One cylinder end of a gripper has no port but must stop the opening stroke softly. This cap seals that end and holds the damper. All depths run inward from the body's end face.

- Seat 17 mm wide to 3.5 deep, then a cone of 20° per side to the 16 mm bore.
- A 17 mm internal retaining ring in a groove from 1.4 to 2.5 deep keeps the cap in.
- O-ring 14 x 1, 7 bar.
- Damper: soft ring, 11.8 mm across and 3.1 high, with a bead at its foot, 12.8 across and 0.8 high. It must stay in without glue.
- The piston's face comes to 12.0 deep at full stroke and should meet the damper 0.5 mm earlier, with up to 281 N.
- Air enters through a 2 mm drilling in the bore's side at 11.6 deep and must not be shut off.

Make 3,000 a year.

The piston should touch at 12.5 mm and the damper is 3.1 mm high, so its seat lies 9.4 mm deep. The rest of the cap is built round that plane.

It is a plain round part, turned from 6061 bar and anodised. A 16.8 mm flange, 1.2 mm thick, bears on the retaining ring. The 15.95 mm spigot centres the cap and carries the O-ring in a groove with a 14.4 mm root.

The damper's seat is 12 mm wide and 2 mm deep, with an undercut 13 mm wide at the bottom. The 12.8 mm bead snaps under this lip, which overlaps it by 0.4 mm all round. The damper stands 1.1 mm out, and at full stroke the piston is still 0.6 mm from the metal.

The nose is 14.5 mm across. It leaves a 0.75 mm gap to the bore, through which air from the side drilling reaches the piston.

CAD program (build123d, mm):

```python
"""Damper cap."""

from math import radians, tan
from build123d import *

MOUTH = 0.2  # chamfer at tapped and reamed mouths
LEAD = 0.3  # lead-in of spigots and bores
TRAVEL = 32  # of each finger
BODY_L = 142
END = BODY_L / 2
BORE_D = 16
BORE_LEAD_ANGLE = 20  # a cone from the whole width of each cap seat leads the seals into the bore
SEAT_D = 17
CAP_IN = 2.5  # from the body's end to the caps' flanges
RACK_X = -TRAVEL / 2
RACK_L = 68
PISTON_L = 9
NOSE_D = 14.5
FIT = 0.05
BLIND_FLANGE = 1.2
CAP_SPIGOT = 4.1
CAP_GROOVE_D = 14.4
CAP_GROOVE_W = 1.4
CAP_LAND = 1
FLANGE_D, CAP_EDGE = 16.8, 0.1  # the spigot centres the cap, so its flange has room in the seat
TAPER = 2 * tan(radians(BORE_LEAD_ANGLE))  # under its flange a cap has the cone of the lead-in, and stops on it
DAMPER_D = 12
DAMPER_T = 3.1
DAMPER_SEAT = 2
DAMPER_PLAY = 0.2
DAMPER_SQUEEZE = 0.5  # the front piston meets it so far before full stroke, which keeps the rear piston off its cap
BEAD_D, BEAD_T = 12.8, 0.8  # the damper's bead snaps under a lip of its cap
OPEN_STOP_X = RACK_X + TRAVEL + RACK_L / 2 + PISTON_L
DAMPER_X = OPEN_STOP_X - DAMPER_SQUEEZE + DAMPER_T
DAMPER_CAP_L = END - CAP_IN - DAMPER_X + DAMPER_SEAT
STOP_D, STOP_GAP = 10, 0.4  # noses on port and blind caps, just clear of the closed pistons: racks pushed against them are in time
CAP_L = END - CAP_IN - OPEN_STOP_X - STOP_GAP
UP = (Align.CENTER, Align.CENTER, Align.MIN)
DOWN = (Align.CENTER, Align.CENTER, Align.MAX)


def facing(origin, normal):
    """A place on a face, with z out of the face."""
    return Plane(origin, z_dir=normal).location


def bored(d, depth):
    Cylinder(d / 2, depth, align=DOWN, mode=Mode.SUBTRACT)


def chamfered(d, size=MOUTH):
    Cone(d / 2 - size, d / 2 + size, 2 * size, align=DOWN, mode=Mode.SUBTRACT)


def half_section(*points):
    """The (radius, z) outline of a round piece."""
    with BuildSketch(Plane.XZ) as section:
        with BuildLine():
            Polyline(*points, close=True)
        make_face()
    return section.sketch


def groove(root_d, z, width):
    revolve(half_section((root_d / 2, z), (SEAT_D, z), (SEAT_D, z + width), (root_d / 2, z + width)), Axis.Z, mode=Mode.SUBTRACT)


def cap_outline(flange, nose_d=STOP_D, length=CAP_L):
    """(radius, z) of every cap, from the face under the retaining ring (z = 0): flange, cone, spigot, and a nose that the air passes round."""
    rim, spigot, nose, end = FLANGE_D / 2, (BORE_D - FIT) / 2, nose_d / 2, -flange - CAP_SPIGOT
    return [(rim - CAP_EDGE, 0), (rim, -CAP_EDGE), (rim, -flange), (spigot, -flange - 2 * (rim - spigot) / TAPER), (spigot, end + LEAD), (spigot - LEAD, end),
            (nose, end), (nose, LEAD - length), (nose - LEAD, -length)]


def cap_groove_z(flange):
    return CAP_LAND - flange - CAP_SPIGOT


def damper_cap_outline():
    return cap_outline(BLIND_FLANGE, NOSE_D, DAMPER_CAP_L)


with BuildPart() as cap:
    revolve(half_section((0, 0), *damper_cap_outline(), (0, -DAMPER_CAP_L)), Axis.Z)
    groove(CAP_GROOVE_D, cap_groove_z(BLIND_FLANGE), CAP_GROOVE_W)
    with Locations(facing((0, 0, -DAMPER_CAP_L), (0, 0, -1))):
        bored(DAMPER_D, DAMPER_SEAT)
        chamfered(DAMPER_D, LEAD)
        with Locations((0, 0, -DAMPER_SEAT)):
            Cylinder((BEAD_D + DAMPER_PLAY) / 2, BEAD_T + DAMPER_PLAY, align=UP, mode=Mode.SUBTRACT)

result = cap.part
```
